- Covers the place where a motor's power lead enters the housing, seals it, and keeps a tug on the lead away from the joints inside.
- Datum: a flat on the housing, 40 mm wide, and the midpoint between its two M2.5 threads, which lie 7.4 mm to each side.
- Wire window: 4.2 x 17.4 mm, centred 5.9 mm behind.
- Earth screw with lug: 0.3 mm ahead, 3.6 mm high.
- Two wire splices, 2.5 x 8 mm each, must also lie inside.
- Lead: 5.5 mm, leaves forward through a rubber grommet 3 mm long and 7 mm wide. A ring crimped on its jacket has a 6.7 mm flange.
- At most 15 mm above the flat.
- Splashes, oil mist, about 100 °C, mains voltage within; 50,000 a year.

Mains wires inside and heat below ask for an insulating, flame-retardant plastic: PBT-GF30 V0. A two-plate mould forms the box, its arch and its screw holes without slides, since the arch is open toward the rim.

The box is 21 mm square with 1.5 mm walls and stands 10.7 mm above the flat. Behind the screw bosses a bay about 4 mm wide holds the two splices, one over the other, right above the window.

Two feet, 1.2 mm long, stand on the housing round the screws. A gasket of 1.6 mm is thus squeezed by a quarter, however hard the screws are tightened. The screw heads sink into bays that open to the sides.

Behind the grommet two ribs, 2 mm thick, stand 4.6 mm apart and pinch the 5.5 mm lead. The crimped ring's flange can't pass between them, so a pull ends in the box and not in the solder.

The model, in CadQuery:

```python
"""Power outlet. x points forward and z up; the origin lies 1 mm ahead of the midpoint between the screws, at the box's rim, 1.2 mm above the housing's flat."""

from math import cos, radians, sin, tan
import cadquery as cq

CLEAR = {2: 2.4, 2.5: 2.9, 3: 3.4}
OUTLET_WALL, OUTLET_DRAFT, DOOR_DRAFT, GROMMET_L = 1.5, 3, 4, 3
FOOT_H = 1.2
FOOT_WALL = 0.85
GRIP_T, GRIP = 2, 0.84  # two ribs pinch the lead to this share of its width
POWER_SIZE = 21
POWER_H = 9.5
POWER_SEAT = 6
POWER_SCREW = (-1, 7.4)
POWER_D, POWER_AXIS, POWER_DOOR_R, POWER_BOSS_R = 5.5, 4.5, 3.5, 3.9
POWER_SCREWS = [(POWER_SCREW[0], side * POWER_SCREW[1]) for side in (-1, 1)]
POWER_DOOR = POWER_SIZE / 2


def polar(r, angle):
    return r * cos(radians(angle)), r * sin(radians(angle))


def power_outline(inset=0):
    size = POWER_SIZE - 2 * inset
    return cq.Sketch().rect(size, size).vertices().fillet(1.2)


def door_arch(axis, radius):
    """The arch in an outlet's wall that holds the grommet."""
    foot = radius + axis * tan(radians(DOOR_DRAFT))
    x, y = polar(radius, DOOR_DRAFT)
    y += axis
    return (
        cq.Workplane("YZ")
        .workplane(offset=POWER_DOOR + 1)
        .moveTo(-x, y)
        .lineTo(-foot, 0)
        .lineTo(foot, 0)
        .lineTo(x, y)
        .threePointArc((0, axis + radius), (-x, y))
        .close()
        .extrude(-GROMMET_L - 1)
    )


def screw_bays(radius, depth, taper):
    """A bay round each of an outlet's screws, open to the side that the screw is near."""
    reach = 3
    bay = cq.Sketch().rect(2 * radius, 2 * (radius + reach)).vertices().fillet(radius - 0.1)
    x, y = POWER_SCREW
    return (
        cq.Workplane("XY", origin=(0, 0, POWER_H))
        .pushPoints([(x, -y - reach), (x, y + reach)])
        .placeSketch(bay)
        .extrude(-depth, taper=taper)
    )


def power_room():
    """The room inside an outlet, its arch, and two ribs that back the grommet and grip the lead."""
    ribs = (
        cq.Workplane("XY", origin=(POWER_DOOR - GROMMET_L - GRIP_T / 2, 0, POWER_H))
        .rect(GRIP_T, POWER_SIZE)
        .extrude(-POWER_H, taper=0.6)
    )
    jaw, top = GRIP * POWER_D / 2, POWER_AXIS + POWER_D / 2 + 0.4
    gap = (  # the gap between the ribs, with a lead-in
        cq.Workplane("YZ")
        .workplane(offset=POWER_DOOR - GROMMET_L)
        .polyline([(jaw + 1, 0), (jaw + 0.05, 2), (jaw - 0.05, top), (0.05 - jaw, top), (-jaw - 0.05, 2), (-jaw - 1, 0)])
        .close()
        .extrude(-GRIP_T - 0.1)
    )
    return (
        cq.Workplane("XY")
        .placeSketch(power_outline(inset=OUTLET_WALL))
        .extrude(POWER_H - OUTLET_WALL + 0.1, taper=OUTLET_DRAFT)
        .cut(screw_bays(POWER_BOSS_R, POWER_H, 1.5))
        .faces(">Z")
        .edges()
        .fillet(0.4)
        .cut(ribs)
        .union(gap)
        .union(door_arch(POWER_AXIS, POWER_DOOR_R))
    )


feet = (
    cq.Workplane("XY")
    .pushPoints(POWER_SCREWS)
    .circle(CLEAR[2.5] / 2 + FOOT_WALL)
    .extrude(-FOOT_H)
)
screw_hole = cq.Solid.makeCone(CLEAR[2.5] / 2 + 0.1, CLEAR[2.5] / 2 - 0.05, FOOT_H + POWER_SEAT)
screw_holes = (
    cq.Workplane("XY", origin=(0, 0, -FOOT_H))
    .pushPoints(POWER_SCREWS)
    .eachpoint(lambda loc: screw_hole.moved(loc))
)

outlet = (
    cq.Workplane("XY")
    .placeSketch(power_outline())
    .extrude(POWER_H, taper=OUTLET_DRAFT)
    .faces(">Z")
    .edges()
    .fillet(0.5)
    .cut(screw_bays(3, POWER_H - POWER_SEAT, 4))
    .union(feet)
    .cut(power_room())
    .cut(screw_holes)
)

result = outlet
```
